The user works a blowtorch's air pump by this knob, then parks it with a quarter turn. Heights are from the shoulder at the top of the pump rod.

- The rod is 6 mm brass with an M5 end 10 mm long above the shoulder. The joint is soldered so that it cannot unscrew.
- At the bottom of the stroke the knob is the stop. It lands at height 0 on the floor of a recess in the pump's cap, 12.5 mm wide and 2 mm deep.
- An oil hole in the cap's top, 7 mm from the axis at its near edge, must stay open.
- Fingers pull from below. The palm pushes with up to 150 N.
- Turned with greasy fingers.
- 4,000 a year.

A mushroom shape serves both directions of pull and push. The head is 30 mm across and 5 mm thick with rounded edges. At 150 N the palm feels about 0.2 MPa. Its rim is knurled for the quarter turn.

The neck is 12 mm across, so it enters the recess with 0.25 mm a side and leaves the oil hole free. It is 18 mm long: 2 mm sink into the recess and 16 mm remain under the head for fingertips.

I turn it from C360 brass bar, which solders well to the rod. The M5 thread is 11.5 mm deep, so the rod's shoulder seats before its end runs out of thread. The 4.2 mm tapping hole goes right through, which leaves no blind end to trap flux and gas during soldering.

CAD program (CadQuery, mm):

```python
"""Pump knob."""

import cadquery as cq

M5 = (5, 0.8)
EDGE = 0.5
KNOB_D, KNOB_T, KNOB_DISH, KNOB_NECK_D, KNOB_NECK_L = 30, 5, 0.6, 12, 18
ROD_TOP = 10
NECK_FILLET, RIM_FILLET = 1, 0.8

top = KNOB_NECK_L + KNOB_T
neck_r, knob_r = KNOB_NECK_D / 2, KNOB_D / 2

knob = (
    cq.Workplane("XZ")
    .moveTo(0, 0)
    .lineTo(neck_r - EDGE, 0)
    .lineTo(neck_r, EDGE)
    .lineTo(neck_r, KNOB_NECK_L - NECK_FILLET)
    .tangentArcPoint((neck_r + NECK_FILLET, KNOB_NECK_L), relative=False)
    .lineTo(knob_r - RIM_FILLET, KNOB_NECK_L)
    .tangentArcPoint((knob_r, KNOB_NECK_L + RIM_FILLET), relative=False)
    .lineTo(knob_r, top - RIM_FILLET)  # the rim is knurled
    .tangentArcPoint((knob_r - RIM_FILLET, top), relative=False)
    .lineTo((KNOB_D - 3) / 2, top)
    .lineTo(0, top - KNOB_DISH)
    .close()
    .revolve(360, (0, 0, 0), (0, 1, 0))
)
knob = knob.cut(cq.Workplane("XY").circle(M5[0] / 2).extrude(ROD_TOP + 1.5))
knob = knob.cut(cq.Workplane("XY").circle((M5[0] - M5[1]) / 2).extrude(top))

result = knob
```
